A laser cutter's welded frame stands on six legs, and one part must serve all six places. Heights are from the floor.
- The upper end is welded under a side tube 80 mm wide, at 620.
- The lower end rests at 120 on two upright foot gussets, 6 thick and 56 apart, which also lap the outer face up to 200. The levelling foot's stud stands 30 outside that face, so 70 from the leg's axis.
- Ties 80 mm square are welded to its sides between 172 and 252.
- An electrical plate, on the machine's right side only, fixes to the outer face with M5 screws at 255 and 440, and a rear panel to the rear face with M5 screws at 160 and 360, all on the centre lines. Nobody can reach inside with a nut.
- Load: 5 kN down if the floor is uneven, and 100 N sideways at the top when the gantry brakes.
- Dusty workshop; 1200 a year.

Strength is not the issue: 5 kN on about 1700 mm² of steel is 3 MPa, and its lever of 70 mm adds 9 MPa of bending, 12 MPa in all. What counts is a stiff, square post that welds easily and takes screws from outside. I saw it from S235 square tube, 80 x 80 x 6 and 500 long, so its faces line up with the 80 mm side tube and ties. Taken as a cantilever 368 mm long above the ties, it moves 0.005 mm under 100 N.

The 6 mm wall holds seven turns of M5 thread, so the six holes are tapped straight into it. Two are in the outer face at 255 and 440, and two each in the front and rear faces at 160 and 360. The left legs stand turned half round, so that the first two look outward on both sides of the machine. If they stood like the right ones, their hole at 255 would look inward and begin only 0.5 mm above the tie on that face, just where the tie's top weld runs. The half turn swaps front and rear, so those two faces are drilled alike, and the rear panel finds its threads on either side. The holes at 160 end 9.5 mm below the ties, so every tie can be welded all round. Every leg gets all six, though some places leave them empty. That costs a little drilling and saves keeping several kinds of leg apart in the welding jig.

CAD program (OpenSCAD, mm):

```openscad
// Leg.

$fn = 96;

TUBE = 80;
TUBE_WALL = 6;
TUBE_R = 9;
SIDE_TUBE_H = 120;
FRAME_TOP = 740;
FRAME_LOW = FRAME_TOP - SIDE_TUBE_H;
LEG_LOW = 120;
PANEL_SCREW_ZS = [160, 360];
BAY_SCREW_ZS = [255, 440];
eps = 0.1;

module rounded_rectangle(w, h, r) {
    offset(r = r)
        square([w - 2 * r, h - 2 * r], center = true);
}

module box_tube(w, h, length, wall = TUBE_WALL, r = TUBE_R) {
    linear_extrude(height = length)
        difference() {
            rounded_rectangle(w, h, r);
            rounded_rectangle(w - 2 * wall, h - 2 * wall, r - wall);
        }
}

difference() {
    translate([0, 0, LEG_LOW])
        box_tube(TUBE, TUBE, FRAME_LOW - LEG_LOW);

    for (z = BAY_SCREW_ZS)
        translate([TUBE / 2 + eps, 0, z])
            rotate([0, -90, 0])
                cylinder(d = 5, h = TUBE_WALL + 2 * eps);

    // through both walls, as the left legs stand turned half round
    for (z = PANEL_SCREW_ZS)
        translate([0, TUBE / 2 + eps, z])
            rotate([90, 0, 0])
                cylinder(d = 5, h = TUBE + 2 * eps);
}
```
